A lithium pouch cell of 19.3 g, 30 wide, 42 long and 8 mm thick, lies flat on the ABS floor of a desktop robot and must stay there in a courier drop of about 100 g, yet come out undamaged when a repairer replaces it. Take the cell's front edge as datum: the pouch ends at 38 mm and its protection board at 42, low rails stand 30.8 mm apart beside it, and once the back is closed two legs 12.7 mm apart stand behind it from 42.4 mm. What fixes the cell to the floor is wanted 50,000 times a year, and up to 1.5 mm of height is free beneath the cell.

Prising a pouch cell off ordinary tape can puncture it. This pad is therefore double-sided stretch-release foam tape: pulled lengthwise, it thins and lets go. It is cut on a steel-rule die, which suits a flat shape at this volume.

The shock load is 0.0193 × 981 = 19 N. The sticky area, 9 × 34 = 306 mm², carries it at 19 / 306 = 0.06 MPa, little for foam tape in a brief shock. The pad starts 2 mm behind the cell's front edge and ends at 36 mm, so it holds the pouch and not the protection board.

A dry tab, 9 mm wide and 9 mm long, runs on to 45 mm. That leaves 3 mm showing behind the cell for tweezers, and it passes between the two legs. The 1 mm thickness fits the free height. Corners are rounded to 2 mm. Pad and tab are one straight strip, 9 mm wide from end to end. A pad 25 mm wide would hold more, but a 9 mm tab that had to stretch it would bear 25 / 9 = 2.8 times the pad's stress and be likely to snap first, leaving the cell stuck down.

CAD program (CadQuery, mm):

```python
"""Cell pad; the origin lies on the floor amid the sticky area, 19 mm behind the cell's front edge, and +Y runs to the back."""

import cadquery as cq

CELL_PAD_W, CELL_PAD_L, CELL_PAD_T, CELL_PAD_R, CELL_TAB_L = 9, 34, 1, 2, 9


def cell_pad():
    """The pad, and the dry tab by which it is stretched and drawn out from under an old cell; both are one width, so that the tab doesn't snap first."""
    return (
        cq.Workplane("XY")
        .center(0, CELL_TAB_L / 2)
        .rect(CELL_PAD_W, CELL_PAD_L + CELL_TAB_L)
        .extrude(CELL_PAD_T)
        .edges("|Z")
        .fillet(CELL_PAD_R)
    )


result = cell_pad()
```
